- Job: holds an encoder's lamp square over its tracks, carries the main board, and keeps dust off the glass disc.
- Datum: rear face of the encoder base, h = 0, and the shaft's axis.
- Base: 41.97 mm across, with M2.5 threads on 18.5 mm radius at 60°, 180° and 300°.
- Main board: 44 mm across, near face at h = 11, with 2.7 mm holes over those threads.
- Lamp: soldered to the board at (10.9, 0); rim 5.4 x 0.4 mm, can 4.7 mm across, its lens ending 6.2 mm from the board.
- Moving: disc, 26 mm across, from h = 2.4 to 3.4; its hub, 11.3 mm across, up to h = 5.5; a screw head of 2.75 mm radius up to h = 8.5.
- A connector fills x = 15.1 to 17.3, to 9.6 mm each side of the X axis, from base to board.
- On the base: the detector board, 1 mm thick, from x = 7.5 out to 20 mm radius and to 13 mm each side of the X axis, with two screw heads 4 mm across at (11.3, ±10.5) up to h = 2.6; two more heads, 5 mm across and 2.1 mm high, on 17.5 mm radius at 120° and 240°.
- Outside: 45.4 mm across beside the base, with a floor at h = -1.8; 47 mm across above it.
- Up to 85 °C. Yearly need: 20,000.

One moulding does three jobs here: spacer, dust wall and lamp seat. PBT-GF30 is stiff and keeps its size when warm, and the V0 grade suits a part next to live boards.

A ring about 2 mm thick and 11 mm high closes the space between base and board. A lip reaches 1.5 mm down round the base, with about 0.15 mm of play, so it centres the holder and makes a path that dust can't cross straight.

Three posts inside the ring take the screws, so that one set clamps board, holder and base. A bridge 4.6 x 1.5 mm runs between two posts just under the board and carries the lamp's seat, 7.6 mm across and 4.5 mm high. Its bore narrows from 5.0 to 4.9 mm round the 4.7 mm can. That guides the lamp but doesn't grip it: the rim has 0.2 mm of free height, enough for about 2° of lean, so the lamp must be soldered with its rim flat on the board. The seat ends at h = 6.5, well clear of the disc.

Ring, posts, screw holes and the seat's outside have 1° of draft, and the lamp's bore has 0.6°. The bridge's sides and the rim's recess are straight, but only 1.5 and 0.6 mm deep. The mould parts at the board's face.

The model, in build123d:

```python
"""Emitter holder. It stands on the encoder base at z = 0 and carries the main board at z = -11: the height h runs along -Z."""

import math
from build123d import *

DRAFT = 1  # degrees, on ring, posts, screw holes and the seat's outside
CLEAR = {2.5: 2.9, 3: 3.4}  # clearance hole of each screw
BASE_D = 42
POST_R = 18.5
POST_D = 5.4
POST_ANGLES = (60, 180, 300)
TRACK_R = 10.9
HOLDER_D, HOLDER_BORE, HOLDER_H, HOLDER_LIP, BRIDGE_W, BRIDGE_T = 44.6, 40.6, 11, 1.5, 4.6, 1.5
LED_D = 4.7
LED_RIM = (5.4, 0.4)
SEAT_D = 7.6
SEAT_H = 4.5
UP, DOWN = (Align.CENTER, Align.CENTER, Align.MIN), (Align.CENTER, Align.CENTER, Align.MAX)


def polar(r, angle):
    return r * math.cos(math.radians(angle)), r * math.sin(math.radians(angle))


def slope(length, angle):
    return length * math.tan(math.radians(angle))


POSTS = [polar(POST_R, a) for a in POST_ANGLES]


def half_section(*points):
    """A profile of radii and heights, to revolve about Z."""
    return Plane.XZ * Face(Wire.make_polygon(points))


outer, inner, lean = HOLDER_D / 2, HOLDER_BORE / 2, slope(HOLDER_H, DRAFT)
with BuildPart() as holder:
    revolve(half_section((inner - lean, -HOLDER_H), (outer + lean, -HOLDER_H), (outer - slope(HOLDER_LIP, DRAFT), HOLDER_LIP), (BASE_D / 2 + 0.17, HOLDER_LIP), (BASE_D / 2 + 0.12, 0), (inner, 0)), Axis.Z)
    with BuildSketch(Plane.XY.offset(-HOLDER_H)):
        with Locations(*POSTS):
            Circle(POST_D / 2 + lean)
    extrude(amount=HOLDER_H, taper=DRAFT)
    with Locations((POSTS[0][0], 0, -HOLDER_H)):  # a bridge from post to post carries the emitter's seat
        Box(BRIDGE_W, 2 * POSTS[0][1], BRIDGE_T, align=UP)
    with Locations((TRACK_R, 0, -HOLDER_H)):
        Cone(SEAT_D / 2, SEAT_D / 2 - slope(SEAT_H, DRAFT), SEAT_H, align=UP)
        Cylinder(LED_RIM[0] / 2 + 0.15, LED_RIM[1] + 0.2, align=UP, mode=Mode.SUBTRACT)
        Cone(LED_D / 2 + 0.15, LED_D / 2 + 0.1, SEAT_H, align=UP, mode=Mode.SUBTRACT)
    with Locations(*POSTS):
        Cone(CLEAR[2.5] / 2 + lean, CLEAR[2.5] / 2, HOLDER_H, align=DOWN, mode=Mode.SUBTRACT)

result = holder.part
```
